A side camera looks out of the head of a robotic mower through a round turret, which is your part. It aims the camera, carries its window and closes the hole in the head against rain.

Measure z outward from the head's outer face, on the hole's axis. The hole is 23 mm across, in a wall 2.5 mm thick. The head's side is flat only from 8 mm below that axis to 10.6 mm above it; beyond, it rounds away with a radius of 10 mm. The camera is 14.3 mm long and goes into the turret from behind, before both go into the head from outside: a board 16 × 16 × 3 mm at the back, then a barrel 12 mm across whose last 4.3 mm are the only surface fit to guide it. The window is a glass disc, 26.9 × 1 mm. The lens is wide-angled, so its front must stand clear of the head and no more than 0.5 mm behind the glass. The board must stay clear of your part. There is no load beyond knocks and a hose. 40,000 a year.

To keep the head out of a wide view, the turret lifts the glass: a ring 32 mm across and 8 mm high, with a seat for the window at z = 6.8. The disc ends 0.2 mm under the rim, which protects its edge.

A sleeve with a 12.1 mm bore runs from z = 2.4 to the seat and guides most of the usable length of the barrel. It flares at the inner end, so that the camera finds its way in. With the lens front at 6.5, it stands 0.3 mm behind the glass.

A thin collar, about 22.8 mm across, reaches 3.6 mm into the head. It centres the turret and, glued in all round, holds it and closes the hole; without glue, the gap of 0.1 mm a side would let a hose in. The foot can't seal: it bears on the head only in front and behind, and stands off where the head rounds away, by up to 1.6 mm above and 4.3 mm below. At the hole's lower edge the inside of the wall lies 3.5 mm deep, so the collar just spans it. Glue also holds the window on its seat and the camera in its sleeve. The camera's board begins 1.2 mm behind the collar.

ASA stands the sun. All the shapes are round and draw along one axis, so a plain two-part mould does it, parted at the foot. The hollow between sleeve and outer wall keeps the sections thin.

The model, in CadQuery:

```python
"""Lens ring. The turret of a side camera, whose sleeve aims the lens just behind the window; z points outward from the head's wall."""

import cadquery as cq

SIDE_LENS_D = 32
SIDE_HOLE_D = 23
CAMERA_BARREL = 12
TURRET_SEAT = 6.8


def turned(profile):
    """Corners (r, z) revolved about z."""
    return cq.Workplane("XZ").polyline(profile).close().revolve(360, (0, 0), (0, 1))


r, bore, seat, plug = SIDE_LENS_D / 2, CAMERA_BARREL / 2 + 0.05, TURRET_SEAT, SIDE_HOLE_D / 2 - 0.1
ring = (
    turned([(r, 0), (r - 0.6, 8), (r - 2.4, 8), (r - 2.4, seat), (bore, seat), (bore + 0.06, 2.8), (bore + 0.4, 2.4), (bore + 1.6, 2.4), (bore + 1.7, 5), (r - 2.6, 5), (r - 2.2, 0)])
    .faces(">Z")
    .edges(cq.selectors.RadiusNthSelector(-1))
    .fillet(1)
)
ring = ring.union(turned([(plug - 1.2, -3.6), (plug - 0.05, -3.6), (plug + 0.05, 5.5), (plug - 1.4, 5.5)]))  # closes the hole in the head

result = ring
```
